Please design the screwed end of a small spring cylinder that pulls two robot rods together. Heights count from the rim of the cylinder's tube.

The tube is 20 mm across, with an M16 × 1 thread inside, 9 mm deep. A coil spring, 14.4 mm across in 2 mm wire, pushes on the part from inside with 152 N, or 228 N when the link is pulled open. The spring's end must lie 6 mm below the rim.

A steel rod, 7.94 mm thick, slides through the middle. Its step, 9.6 mm across, must be caught when the link opens fully. Outside, a fork on the rod stands 7 mm above the rim and must be free to come 3 mm closer.

Small movements never stop in work. Fitters use a spanner. Light weight helps. 1,200 a year.

The cap closes the tube, seats the spring and guides the rod. I turn it from 6061 bar, which keeps the moving link light.

The threaded part reaches 6 mm into the tube, so its end face is the spring's seat. A 14.4 mm relief, 1.5 mm long under the head, lets the head seat on the rim. About four turns of thread remain, plenty for 228 N.

The head is 3.5 mm thick, which leaves 3.5 mm below the fork. 
Bare aluminium galls and wears when a steel rod rubs on it in small movements that never stop. The rod therefore runs in a plain polymer bush of 8 × 10 × 8 mm, pressed in flush from the outside. Its seat is bored to 10 H7, 8 mm deep, with a 0.3 mm lead-in. The rod has at least 0.06 mm of play, over a length of about its own diameter.

Below the bush, the last 1.5 mm of the cap is a lip bored 8.5 mm, which clears the rod by 0.28 mm all round. The rod's 9.6 mm step overlaps the lip by 0.55 mm all round and stops there.

Two flats, 18 mm apart on the 20 mm head, take the spanner.

The part in build123d (millimetres):

```python
"""Barrel cap."""

from math import acos, sin, tan
from build123d import *

BARREL_D = 20
BARREL_CAP_L = 3.5
BARREL_FLATS = 18
BARREL_THREAD = 16
CAP_SPIGOT, CAP_RELIEF_D, CAP_RELIEF_L = 6, 14.4, 1.5
# A polymer bush for the rod is pressed in from outside; the lip below it catches the rod's step
CAP_BUSH_D, CAP_BUSH_L, CAP_LIP_BORE = 10, 8, 8.5
LOW = (Align.CENTER, Align.CENTER, Align.MIN)


def outline(corners, plane=Plane.XY):
    """A sketch through corners (x, y), or (x, y, radius) where a corner is rounded."""
    spots = [Vector(c[0], c[1]) for c in corners]
    with BuildSketch(plane) as sketch:
        with BuildLine():
            ends = []
            for i, (corner, spot) in enumerate(zip(corners, spots)):
                if len(corner) == 2:
                    ends.append((spot, spot))
                    continue
                back, on = (spots[i - 1] - spot).normalized(), (spots[(i + 1) % len(spots)] - spot).normalized()
                half, radius = acos(back.dot(on)) / 2, corner[2]
                ends.append((spot + back * (radius / tan(half)), spot + on * (radius / tan(half))))
                ThreePointArc(ends[-1][0], spot + (back + on).normalized() * (radius / sin(half) - radius), ends[-1][1])
            for (_, a), (b, _) in zip(ends, ends[1:] + ends[:1]):
                if (a - b).length > 1e-6:
                    Line(a, b)
        make_face()
    return sketch.sketch


def spin(corners, mode=Mode.ADD):
    """Revolves a half section (radius, z) about the z axis."""
    revolve(outline(corners, Plane.XZ), Axis.Z, mode=mode)


def spanner_flats(across, z0, z1):
    with Locations((0, 0, z0)), PolarLocations(across, 2, 90):
        Box(across, across, z1 - z0, align=LOW, mode=Mode.SUBTRACT)


def barrel_cap_section():
    r, thread, seat, lip = BARREL_D / 2, BARREL_THREAD / 2, CAP_BUSH_D / 2, CAP_LIP_BORE / 2
    ledge = BARREL_CAP_L - CAP_BUSH_L
    return [(seat + 0.3, BARREL_CAP_L), (r - 1, BARREL_CAP_L), (r, BARREL_CAP_L - 1), (r, 0), (CAP_RELIEF_D / 2, 0), (CAP_RELIEF_D / 2, -CAP_RELIEF_L),
            (thread, -CAP_RELIEF_L), (thread, 0.7 - CAP_SPIGOT), (thread - 0.7, -CAP_SPIGOT), (lip, -CAP_SPIGOT),
            (lip, ledge), (seat, ledge), (seat, BARREL_CAP_L - 0.3)]


with BuildPart() as cap:
    spin(barrel_cap_section())
    spanner_flats(BARREL_FLATS, 0, BARREL_CAP_L)

result = cap.part
```
